A 9 kg battery pack sits on the steel base plate of a floor robot. Two of these lie under it, to keep it from rattling and from rubbing on the plate.

- The pack's underside is 260 mm wide and 160 mm from front to back.
- Two steel straps, each 30 mm wide, cross over the pack from front to back, 70 mm either side of its middle. When screwed down they fix the underside 4 mm above the plate.
- The straps' legs stand 162 mm apart, inside to inside.
- The pack may vary a little in height, and must still be held tight.
- Spilt water can reach the plate.
- We need 600 a year.

The straps leave a fixed 4 mm under the pack, so the pad must start thicker and push back. A 6 mm sheet squeezed to 4 mm keeps the pack pressed against the straps even if it is a little low. Closed-cell foam can do this and doesn't hold spilt water against the plate.

Each pad lies under one strap, so the strap's pull goes straight down through the pack into it. It is 60 mm wide, twice the strap, which steadies the pack against rocking. It is 150 mm long and so ends 5 mm inside the pack's edges, 6 mm from the strap's legs, and can't creep under them. The pack's weight alone puts only 88 N / 18,000 mm² = 5 kPa on the two pads; the straps supply the rest of the squeeze.

The shape is a plain rectangle with 4 mm corners, laser-cut from sheet and glued to the plate.

The model, in CadQuery:

```python
"""Battery pad."""

import cadquery as cq

BATTERY = (260, 160, 140)
STRAP_W = 30
PAD_T = 6

result = (
    cq.Workplane("XY")
    .box(2 * STRAP_W, BATTERY[1] - 10, PAD_T, centered=(True, True, False))
    .edges("|Z")
    .fillet(4)
)
```
